Twenty of these a year join a bought wheel to a gear motor in a small indoor robot. Axial positions are from the gearbox face.
- Motor shaft: 4 mm diameter, ending at 11.8 mm, with a flat 1.5 mm from the axis that starts at 4 mm.
- Screw heads on the gearbox reach 3.7 mm out, 8.5 mm from the axis. The hub must not rub on them.
- The wheel's 3 mm web has an 8 mm centre hole and three 3.4 mm holes on a 15 mm circle. Its inner face must sit at 14.5 mm.
- The wheel bears 19 N. Torque is 0.5 N m lasting and 1.2 N m at stall, both ways.
- The wheel must run true, and go back to the same place after service.

Running true means the shaft bore and the wheel's seat must share an axis, so the hub is turned from 6061-T6 bar. A 7.9 mm spigot, 3 mm long, centres the wheel's web, and three M3 threads hold it. At 22 mm diameter, 2 mm of metal remains outside those threads.

The bore is reamed to 4 mm and stops 7.3 mm deep. The shaft's end seats there, which puts the hub's inner face at 4.5 mm, clear of the gearbox screws by 0.8 mm. The body is 10 mm long, so the web lands at 14.5 mm without measuring, each time the hub is refitted.

An M3 set screw, 3.5 mm from the inner face, bears on the flat. At stall its 2 mm tip takes about 1.2 / 0.001 = 1,200 N at its edge, with 7.5 mm of thread behind it. Its hole enters from one side only, midway between two of the wheel screws.

The part in build123d (millimetres):

```python
"""Wheel hub. Its inner face is z = 0, 4.5 mm out from the gearbox face, and z points to the wheel."""

import math
from build123d import *

LEAD_IN = 0.5
MOTOR_SHAFT = 4
MOTOR_SHAFT_L = 11.8
HUB_OUT, HUB_D, HUB_L, HUB_SPIGOT, HUB_PCD, SET_SCREW_Z = 4.5, 22, 10, 8, 15, 3.5
WHEEL_WEB = 3
HUB_BORE_L = MOTOR_SHAFT_L - HUB_OUT  # the shaft's end seats in the blind bore
ON = (Align.CENTER, Align.CENTER, Align.MIN)
CUT = Mode.SUBTRACT


def frame(origin, y_dir, z_dir):
    return Location(Plane(origin, x_dir=Vector(y_dir).cross(Vector(z_dir)), z_dir=z_dir))


def bolt_circle(pcd, count=4, start=45):
    turns = [math.radians(start + 360 * k / count) for k in range(count)]
    return [(pcd / 2 * math.cos(a), pcd / 2 * math.sin(a)) for a in turns]


with BuildPart() as hub:
    Cylinder(HUB_D / 2, HUB_L, align=ON)
    Cylinder(HUB_SPIGOT / 2 - 0.05, HUB_L + WHEEL_WEB, align=ON)
    chamfer([e for e in hub.edges().filter_by(GeomType.CIRCLE) if e.radius > HUB_D / 2 - 1 or e.arc_center.Z > HUB_L + 1], LEAD_IN)
    with BuildSketch(Plane.XZ):  # reamed H7 as deep as the shaft goes; the drill's point lies beyond
        bore, drill = MOTOR_SHAFT / 2, MOTOR_SHAFT / 2 - 0.1
        Polygon((0, 0), (bore, 0), (bore, HUB_BORE_L), (drill, HUB_BORE_L), (drill, HUB_BORE_L + 0.6), (0, HUB_BORE_L + 1.3), align=None)
    revolve(axis=Axis.Z, mode=CUT)
    with Locations(*bolt_circle(HUB_PCD, 3, 270)):
        Cylinder(1.5, HUB_L, align=ON, mode=CUT)
    with Locations(frame((0, 0, SET_SCREW_Z), (0, 0, 1), (0, 1, 0))):
        Cylinder(1.5, HUB_D, align=ON, mode=CUT)

result = hub.part
```
